Coils wound straight onto a motor's iron stack would rub through on its end faces. Each end needs an insulating plate; two per motor make 24,000 a year.

The stack, measured from its axis:
- Outside 80 mm, bore 43 mm, pushed over a 43.07 mm seat. A nose in the iron's bore at 270° reaches in to radius 20.4 mm and keys the stack to a groove in the seat.
- 18 teeth, 5.2 mm wide with parallel sides, at 10°, 30° and so on. Slots run from radius 26 to 38 mm, with tips from 38.6 mm at mouths 3 mm wide.
- At 20°, 80° and 140° the mouths are 4.2 mm wide with tips from 38.4 mm; sensors slide in there.
- Rivets of 2 mm at radius 24.7 mm, at 110°, 230° and 350°, clamp plates and stack.

Taut wire presses on the plate and must not touch the undersides of the tips. Up to 1.5 mm of height is free. The winding runs near 125 °C and peaks at 176 °C in a stall.

The plate follows the stack's outline in flame-retardant, glass-filled PBT. This keeps its shape in the heat, though long stalls will age it. It is a flat moulding 1 mm thick with two plain faces, so one cavity serves both ends.

It departs from the iron in three places. At the tooth tips it overhangs the undersides by 0.3 mm, so the outermost turns bear on plastic and stay off the iron. The bore is 43.3 mm, which lets the plate pass the 43.07 mm seat without being pressed; only the iron grips there. The nose is left out, since the iron's own nose keys the stack and the rivets hold the plate to it.

The rivet holes are 2.1 mm. The three wide mouths are repeated, so the sensors can slide in from the end. Inner slot corners are rounded like those of the iron.

CAD program (build123d, mm):

```python
"""End plate."""

from math import cos, radians, sin, tan
from build123d import *

stator_d = 80
stator_bore = 43
slots = 18
tooth_w, slot_floor_r, slot_top_r, tip_r, slot_corner = 5.2, 26, 38, 38.6, 0.75
mouth_w, hall_mouth_w, hall_tip_r = 3, 4.2, 38.4  # the Hall sensors' mouths have longer walls, for the glue
rivet_hole_d = 2.1
rivet_r = 24.7
rivet_angles = (110, 230, 350)
end_plate_t = 1
end_plate_play = 0.3
end_plate_ledge = 0.3  # the end plates overhang the undersides of the teeth's tips, and hold the turns off the iron
hall_angles = (20, 80, 140)
slot_pitch = 360 / slots


def polar(r, angle):
    return r * cos(radians(angle)), r * sin(radians(angle))


def slope(angle):
    return tan(radians(angle))


def slot_half_w(r):
    """Half the slot's width at r, between the teeth's parallel flanks."""
    return r * slope(slot_pitch / 2) - tooth_w / 2 / cos(radians(slot_pitch / 2))


def slot_corners(angle, ledge=0):
    """The corners of the slot at that angle, as it lies on +x: x, y and radius."""
    mouth, mouth_r = (hall_mouth_w / 2, hall_tip_r) if angle in hall_angles else (mouth_w / 2, tip_r)
    top_r = slot_top_r - ledge
    half = [(slot_floor_r, slot_half_w(slot_floor_r), slot_corner), (top_r, slot_half_w(top_r), slot_corner), (mouth_r - ledge, mouth, 0.3), (stator_d / 2 + 0.6, mouth, 0)]
    return half + [(x, -y, r) for x, y, r in reversed(half)]


def stator_outline(bore, ledge=0):
    with BuildSketch() as outline:
        Circle(stator_d / 2)
        Circle(bore / 2, mode=Mode.SUBTRACT)
        for angle in range(0, 360, round(slot_pitch)):
            with BuildSketch(mode=Mode.PRIVATE) as slot:
                Polygon(*[(x, y) for x, y, _ in slot_corners(angle, ledge)], align=None)
                for x, y, r in slot_corners(angle, ledge):
                    if r:
                        fillet(slot.vertices().sort_by_distance((x, y, 0))[0], r)
            add(slot.sketch.rotate(Axis.Z, angle), mode=Mode.SUBTRACT)
        with Locations(*[polar(rivet_r, angle) for angle in rivet_angles]):
            Circle(rivet_hole_d / 2, mode=Mode.SUBTRACT)
    return outline.sketch


outline = stator_outline(stator_bore + end_plate_play, end_plate_ledge)
with BuildPart() as plate:
    extrude(outline, amount=end_plate_t, dir=(0, 0, 1))

result = plate.part
```
